This lid closes the front half of a robot's body, and fitters must be able to take it off while the lifting table stays in place. The table is 760 mm wide, reaches 520 mm ahead of the robot's centre, and at its lowest leaves 5.9 mm above the body's rim. A lift 408 mm wide, reaching 301 mm ahead, rises through the lid from below. The body is 870 mm wide and 1,180 mm long, with a sloping edge that takes 12 mm all round; its corners have a 100 mm radius. From 390 mm ahead of the centre, the sides of its end shell close in toward the front by 3 degrees each. M4 threads in the rim lie at ±407 mm, 40 and 330 mm ahead of the centre, and at ±242 mm, 547 mm ahead. Nobody stands on the lid; 400 a year.

Removal under a fixed table means the lid must slide out forward, so it has to be flat, thin and open toward the rear. I cut a U from 1.52 mm 5052 aluminium by laser and powder coat it. It weighs about 1.4 kg.

Its top lies 4.4 mm under the table at the lowest point, room enough to lift it slightly and draw it out. The opening is 416 mm wide and starts 306 mm ahead, which clears the rising lift by 4 mm at each side and 5 mm in front. As the U has no rear bar, nothing catches on the lift on the way out.

The outer edge lies 16 mm inside the body's outline, just within the sloping edge. Six 5 mm holes give the M4 screws 0.5 mm all round. All six lie outside the table's edge, so a screwdriver reaches them from above.

The model, in build123d:

```python
"""Front cover."""

import math
from build123d import *

LENGTH, WIDTH, CORNER = 1180, 870, 100
NOSE = -LENGTH / 2
SEAM, SEAM_GAP = 390, 1
SHELL_T = 3
SHELL_DRAFT = 3  # the shells' sides lean in to leave the forming tool
GROOVE_DEPTH = 20
GROOVE_WALL = NOSE + GROOVE_DEPTH + SHELL_T  # inner face behind a groove across the body's nose
SKIN_T = 1.52
SIDE_RIM_SCREWS = [(407, y) for y in (-330, -40, 40, 330)]  # clear of the table
COVER_INSET, COVER_OPENING = 16, (-208, -306, 208, 212)
STAY_X = 242
STAY_HOLE = 20


def around(centres, points):
    return [(cx + x, cy + y) for cx, cy in centres for x, y in points]


def both_ends(points):
    """The points, and the same points turned half round."""
    return [*points, *((-x, -y) for x, y in points)]


def window(x0, y0, x1, y1, radius, mode=Mode.SUBTRACT):
    with Locations(((x0 + x1) / 2, (y0 + y1) / 2)):
        RectangleRounded(x1 - x0, y1 - y0, radius, mode=mode)


def circles(points, diameter):
    with Locations(*points):
        Circle(diameter / 2, mode=Mode.SUBTRACT)


def brick(x0, y0, z0, x1, y1, z1, mode=Mode.ADD):
    with Locations(((x0 + x1) / 2, (y0 + y1) / 2, (z0 + z1) / 2)):
        Box(abs(x1 - x0), abs(y1 - y0), abs(z1 - z0), mode=mode)


def half_width(y, inset):
    """Of the body at y: the end shells narrow by their draft."""
    return WIDTH / 2 - inset - (abs(y) - SEAM) * math.tan(math.radians(SHELL_DRAFT))


def body_plan(inset):
    end = LENGTH / 2 - inset
    side = [(half_width(y, inset), y) for y in (-end, -SEAM, SEAM, end)]
    with BuildSketch() as plan:
        Polygon(*both_ends(side), align=None)
        fillet([v for v in plan.vertices() if abs(v.Y) > SEAM + 1], CORNER - inset)
    return plan.sketch


SIDES = (1, -1)  # left, right
STAYS = [(s * STAY_X, GROOVE_WALL) for s in SIDES]
STAY_NUTS = around(STAYS, [(0, STAY_HOLE)])
COVER_SCREWS = both_ends([*SIDE_RIM_SCREWS, *STAY_NUTS])
end = -1

with BuildPart() as cover:
    with BuildSketch():
        add(body_plan(COVER_INSET))
        window(*COVER_OPENING, 15)
        circles(COVER_SCREWS, 5)
    extrude(amount=SKIN_T)
    brick(-WIDTH, end * SEAM_GAP / 2, 0, WIDTH, end * LENGTH, SKIN_T, Mode.INTERSECT)

result = cover.part
```
